Two parallel beams, 156 mm apart, carry a tall lamp on a mobile robot, because the 4 mm plastic deck that lies on them can't. Design the beam; twenty are made a year. It spans the 440 mm between the inner faces of two 15 mm square rails, with its top level with theirs, and one M3 screw reaches it through each rail at mid-height. The lamp's M4 screws pass vertically through it, 34 mm either side of its middle. The lamp may be lifted with 180 N, shared by both beams, or pushed with 40 N at 460 mm above the deck, square to the beams.

The push governs. It makes 40 x 0.46 = 18.4 N m, which the pair takes as 118 N up on one beam and down on the other, or 59 N at each lamp screw.

I use 15 mm slotted bar in 6063-T6, sawn to 440 mm, the same height as the rails. At a screw hole, 186 mm from the end, the moment is 59 x 186 = 11,000 N mm. The section there, less the hole, has a modulus of about 350 mm³, so the stress is 31 MPa. The lift gives less, and bows the beam 0.8 mm.

The lamp's holes are 4.5 mm and go right through, top slot to bottom slot. For the ends, the bar's own 2.5 mm core hole is already the tapping size for M3, so each end is simply tapped 12 mm deep. One screw per end then holds the beam without a bracket under the deck.

The part in OpenSCAD (millimetres):

```openscad
// Deck bearer, about its middle; z runs along it and x is up. Its core is tapped M3 at both ends.

$fn = 96;

M4_CLEAR = 4.5;
BAR = 15;
BAR_CORNER = 1;
BAR_CORE_HOLE = 2.5;
SLOT_MOUTH = 3.4;
SLOT_LIP = 1.2;
SLOT_W = 5.8;
SLOT_SIDE = 3.8;
SLOT_DEEP = 4.7;
FRAME_W = 470;
END_RAIL_L = FRAME_W - 2 * BAR;
BEARER_THREAD = 12;
LAMP_FIX_Y = 34;
eps = 0.01;

module slot() {
    face = BAR / 2;
    side = [
        [SLOT_MOUTH / 2, face + eps],
        [SLOT_MOUTH / 2, face - SLOT_LIP],
        [SLOT_W / 2, face - SLOT_LIP],
        [SLOT_W / 2, face - SLOT_SIDE],
        [SLOT_MOUTH / 2, face - SLOT_DEEP]
    ];
    polygon(concat(
        [for (p = side) [-p[0], p[1]]],
        [for (i = [len(side) - 1 : -1 : 0]) side[i]]
    ));
}

module bar_section() {
    difference() {
        offset(r = BAR_CORNER)
            square(BAR - 2 * BAR_CORNER, center = true);
        for (a = [0 : 90 : 270])
            rotate(a) slot();
        circle(d = BAR_CORE_HOLE);
    }
}

module slotted_bar(length) {
    linear_extrude(height = length, center = true)
        bar_section();
}

module bearer() {
    difference() {
        slotted_bar(END_RAIL_L);
        for (z = [-LAMP_FIX_Y, LAMP_FIX_Y])
            translate([0, 0, z])
                rotate([0, 90, 0])
                    cylinder(d = M4_CLEAR, h = BAR + 2 * eps, center = true);
        for (end = [0, 1])
            mirror([0, 0, end])
                translate([0, 0, END_RAIL_L / 2 - BEARER_THREAD])
                    cylinder(d = 3, h = BEARER_THREAD + eps);
    }
}

bearer();
```
